Fans at the rear of a power module draw about 175 m³/h through it, and this part sends the air through the heat sinks' fins instead of over and beside them. Measured from the module's centreline as seen from the rear, and from the sinks' front ends and top edges, two sink blocks 70 mm wide are centred at -143 and -5, between a side wall at -215.8 and a bulkhead at 73; the lid is at least 7.2 above, circuit boards lie 67.8 below, capacitors stand 3 ahead, and M3 threads in the top edges lie 31 to each side of a block's centre and 39 back. Cables pass between 58 and 72, up to 25 above the boards; the sinks are expected near 74 °C, parts around them are live at up to 360 V from neutral, and 4,000 machines a year take one each.

Air takes the easiest way, so the gap under the lid and the lanes beside the sinks have to be shut. One sheet of 0.5 polycarbonate does both: it insulates among live parts, stands the expected 74 °C, and fits the 3 mm behind the capacitors. It is cut on a steel-rule die and folded hot.

The sheet is 287.5 wide, 0.8 short of the wall and 0.5 short of the bulkhead. It runs 50 mm back over the sinks, far enough to reach the threads 39 back. Its rear edge turns up 7, at least 0.2 below the lid.

Three skirts hang down in front of the lanes and leave openings of 71 for the 70 wide blocks. They are 66 long and end 1.8 above the boards. The right-hand one has a notch 16 wide and 26 high for the cables. The screw holes are 3.8, because they must meet fixed threads in a folded sheet.

The part in OpenSCAD (millimetres):

```openscad
// Air baffle. Its flap closes the room over the sinks, and its skirts the lanes beside them, so that the air goes through the fins.

$fn = 96;
eps = 0.01;

LOOSE_3 = 3.8;  // clearance hole that meets its M3 screw across a bend
FILM_T = 0.5;
INVERTER_X = -143;
RECTIFIER_X = -5;
SINK_BASE = 8;
SINK_LENGTH = 180;
SINK_SCREWS = 102;
SINK_FACE = 35;
BAFFLE_SPAN = [-215, 72.5];
BAFFLE_L = 50;
BAFFLE_FLAP = 7;
BAFFLE_SKIRT = 66;
BAFFLE_NOTCH = [16, 26];  // the loom and the charger's leads pass the right skirt
NOTCH_R = 3;

left = BAFFLE_SPAN[0];
right = BAFFLE_SPAN[1];
edge = -3;
lap = 1;  // the skirts run this far into the flat sheet

boards = [INVERTER_X, RECTIFIER_X];
half_gap = SINK_FACE + 0.5;
skirts = [
    [left, INVERTER_X - half_gap],
    [INVERTER_X + half_gap, RECTIFIER_X - half_gap],
    [RECTIFIER_X + half_gap, right]
];
screw_pitch = 2 * SINK_FACE - SINK_BASE;
screw_y = (SINK_SCREWS - SINK_LENGTH) / 2;

// Rectangle from the origin, with only the corner there rounded.
module round_corner(size, r) {
    hull() {
        translate([r, r]) circle(r);
        translate([r, 0]) square([size[0] - r, size[1]]);
        translate([0, r]) square([size[0], size[1] - r]);
    }
}

// Section of sheet folded square at an inside radius of t; the legs run along +x and +y from the outer corner.
module folded(legs, t) {
    difference() {
        round_corner(legs, 2 * t);
        translate([t, t]) round_corner(legs, t);
    }
}

// Extrudes a YZ section along x.
module along_x(start, end) {
    translate([start, 0, 0])
        rotate([90, 0, 90])
            linear_extrude(end - start) children();
}

module notch() {
    translate([right, FILM_T + eps, -BAFFLE_SKIRT])
        rotate([90, 0, 0])
            linear_extrude(FILM_T + 2 * eps)
                offset(r = NOTCH_R)
                    square([for (size = BAFFLE_NOTCH) 2 * (size - NOTCH_R)], center = true);
}

module baffle() {
    difference() {
        union() {
            along_x(left, right)
                translate([-BAFFLE_L, 0])
                    folded([BAFFLE_L + edge, BAFFLE_FLAP], FILM_T);
            for (s = skirts)
                along_x(s[0], s[1])
                    translate([FILM_T, FILM_T])
                        rotate(180)
                            folded([FILM_T - edge + lap, FILM_T + BAFFLE_SKIRT], FILM_T);
        }
        notch();
        for (x = boards, side = [-1, 1])
            translate([x + side * screw_pitch / 2, screw_y, -eps])
                cylinder(d = LOOSE_3, h = FILM_T + 2 * eps);
    }
}

baffle();
```
